Please design the piece that keeps a ball nut in its hollow rotor. The nut, 10 mm across, rests against a shoulder behind; your piece clamps it from the front. Datum: the nut's front face, measuring forward.

The rotor's bore has an M11 × 0.5 thread that ends at the rotor's front, 3 mm ahead. A fixed flange stands at 3.5 mm. A 4 mm ball screw slides through the middle without turning. Its front end is 4.97 mm across, and the piece must pass over that at assembly. Access is from the front only, along the screw.

The nut pulls forward with up to 280 N when the stage runs into its inner stop. The rotor reaches 2,400 rpm. One per actuator, 1,500 actuators a year.

A plain threaded ring does this: M11 × 0.5 outside, 3 mm long, level with the rotor's end and half a millimetre from the flange. Its bore is 5.5 mm, so it slides over the screw's 4.97 mm end and stays 0.75 mm clear of the running screw.

There is no room for a hexagon round the screw. Two holes, 1.2 mm across and 1.5 deep, take a pin spanner. At radius 4 they leave about 0.6 mm of metal to the bore and to the thread's root.

With the end chamfers off, 2.4 mm of thread carries the pull: 280 / (π × 10.7 × 2.4 / 2) = 7 MPa, which 303 stainless takes easily. Thread and clamping face are turned in one chucking, so the ring seats the ball nut squarely. The spanner holes follow in a drill jig. At assembly the thread gets a little locking compound, as a single turn loose would bring the ring against the flange.

The part in CadQuery (millimetres):

```python
"""Nut retainer. z = 0 is its front end, level with the rotor's; z points back, and the nut's front face lies at z = 3."""

import cadquery as cq

LEAD_IN = 0.3
THRUST_Y = 8.5
SLEEVE_Y = 5.5
RETAINER_M, RETAINER_BORE = 11, 5.5
PIN_HOLE_D, PIN_HOLE_R, PIN_HOLE_DEEP = 1.2, 4, 1.5  # for a pin spanner
LOCK_L = THRUST_Y - SLEEVE_Y

retainer = (
    cq.Workplane("XY")
    .circle(RETAINER_M / 2)
    .extrude(LOCK_L)
    .faces("<Z or >Z")
    .edges()
    .chamfer(LEAD_IN)
)
bore = cq.Workplane("XY").circle(RETAINER_BORE / 2).extrude(LOCK_L)
pin_holes = (
    cq.Workplane("XY")
    .polarArray(PIN_HOLE_R, 0, 360, 2)
    .circle(PIN_HOLE_D / 2)
    .extrude(PIN_HOLE_DEEP)
)

result = retainer.cut(bore).cut(pin_holes)
```
